Inside a robot's wrist, a short shaft takes the drive from a mitre gear to the wave generator of the last joint. 1,500 a year are needed.

Positions run outward from the wrist's centre, in mm; every bore is 6:
- mitre gear, bore from about 6, back face at 15.5, M3 set screw at 12.7
- shim, 15.5 to 16
- ball bearings at 16–21 and 32.5–37.5
- wave generator, 37.5 to 48, M3 set screw at 46
- closed floor of the reducer's output, from 50; it turns at another speed, so the shaft must not touch it

The first bearing is already in its housing when the shaft goes in; the second is pressed on afterwards from the outer end. Peak torque is 0.24 N m, at up to 6,000 rpm. The gear's position is set by choosing the shim.

A plain 6 mm shaft does this job. The gear's back face, the shim and the bearings already locate each other endwise, and a shoulder beyond the first bearing would stop the shaft passing through it.

It runs from 6.5 to 49 mm, so it is 42.5 long. That fills nearly all of the gear's bore and leaves 1 mm beyond the generator, with 1 mm of air before the reducer's floor.

Two flats, 0.5 deep and 4.4 long, lie under the set screws. At a 3 mm radius, 0.24 N m is only 80 N, so a screw on a flat is enough and a keyway would weaken a thin shaft for nothing. The flats also keep the screws' burrs below the diameter that the bearings slide over.

I turn it from 42CrMo4 bar with 0.3 mm end chamfers, mill the flats and blacken it.

CAD program (CadQuery, mm):

```python
"""Input shaft of the last joint, J6. Its inner end lies on z = 0, 6.5 mm from the wrist's centre; +z points outward."""

import cadquery as cq

EDGE = 0.3  # chamfer on turned pieces
FLAT = 0.5  # depth of a flat for a set screw
MITRE_SCREW = 12.7
WRIST_FACE = 36

MITRE_SHAFT_AT = 6.5
J6_SET_SCREW = WRIST_FACE + 10
D = 6
LENGTH = J6_SET_SCREW + 3 - MITRE_SHAFT_AT

shaft = cq.Workplane("XY").circle(D / 2).extrude(LENGTH).faces("<Z or >Z").edges().chamfer(EDGE)

flats = (
    cq.Workplane("YZ", origin=(D / 2 - FLAT, 0, 0))
    .pushPoints([(0, MITRE_SCREW - MITRE_SHAFT_AT), (0, J6_SET_SCREW - MITRE_SHAFT_AT)])
    .rect(10, 4.4)
    .extrude(FLAT + 1)
)

result = shaft.cut(flats)
```
